Two of these, one turned over, form the four long sides of a vacuum pump's central box. At 300 pumps a year we need 600.

The box is closed by two plates 128 mm square with 6 mm corners, 215 mm apart. From left and right a flat tube enters, 66 mm high and 185 mm long outside, with 6 mm corners. It is centred on the side wall and ends flush with the wall's inner face.

Inside, each side wall carries two M5 studs with 6.5 mm feet, 40 mm above and below the box's axis and 77.5 mm behind the front plate. The upper shell also carries an M5 earth stud and, 100 mm behind that plate, a lifting loop for the 26 kg pump.

Air presses with 1 bar from outside, cold and at 250 °C, and no permanent set is allowed. Every joint must be leak-tight.

Air pressure on the broad wall sets the thickness. For a clamped plate 122 mm wide inside, 3 mm sheet sees 0.49 × 0.1 × (122/3)² = 81 MPa at its long edges, against a yield of about 108 MPa for 304L at 250 °C. That margin of 1.3 is slim, but thicker sheet adds mass. The formula doesn't cover the window corners, so a pressure test must.

Each shell is a laser-cut blank bent into a U, 128 mm wide with 64 mm legs. The 3 mm inside radius gives 6 mm outside, which matches the end plates.

The split runs through the middle of the side openings. Each leg therefore has half a window, 185.4 mm long and 33.2 mm deep, and the shells meet only on 14.8 mm lands at the ends, so little seam is left to weld. The windows leave 0.2 mm round the flat tube and stay 24.8 mm from the bends. The inner studs are welded to the flat blank, before bending, and the punch is set with a gap where they stand. In the bent U the legs are only 122 mm apart, too close for a usual stud gun, and it can't reach through the opposite window either, whose edge lies 6.8 mm short of the stud's axis.

CAD program (CadQuery, mm):

```python
"""Body shell. The outer face of the U's back is y = 0; the box's axis lies at y = 64, and z = 0 is halfway between the end plates."""

import cadquery as cq

WELD_FIT = 0.4  # play of a welded seat for raw tube or folded sheet
BOX_W = 128
BOX_H = 128
WALL = 3
WALL_R = 3
POCKET_L = 185
SEAM_LAND = 15
BOX_L = POCKET_L + 2 * SEAM_LAND
POCKET_H = 66

inside = (
    cq.Workplane("XY", origin=(0, WALL, 0))
    .box(BOX_W - 2 * WALL, BOX_H / 2 - WALL, BOX_L, centered=(True, False, True))
    .edges("|Z and <Y")
    .fillet(WALL_R)
)

# half of each pocket's window
window = (
    cq.Workplane("YZ", origin=(0, BOX_H / 2, 0))
    .rect(POCKET_H + WELD_FIT, POCKET_L + WELD_FIT)
    .extrude(BOX_W, both=True)
    .edges("|X")
    .fillet(WALL_R + WALL + WELD_FIT / 2)
)

shell = (
    cq.Workplane("XY")
    .box(BOX_W, BOX_H / 2, BOX_L, centered=(True, False, True))
    .edges("|Z and <Y")
    .fillet(WALL_R + WALL)
    .cut(inside)
    .cut(window)
)

result = shell
```
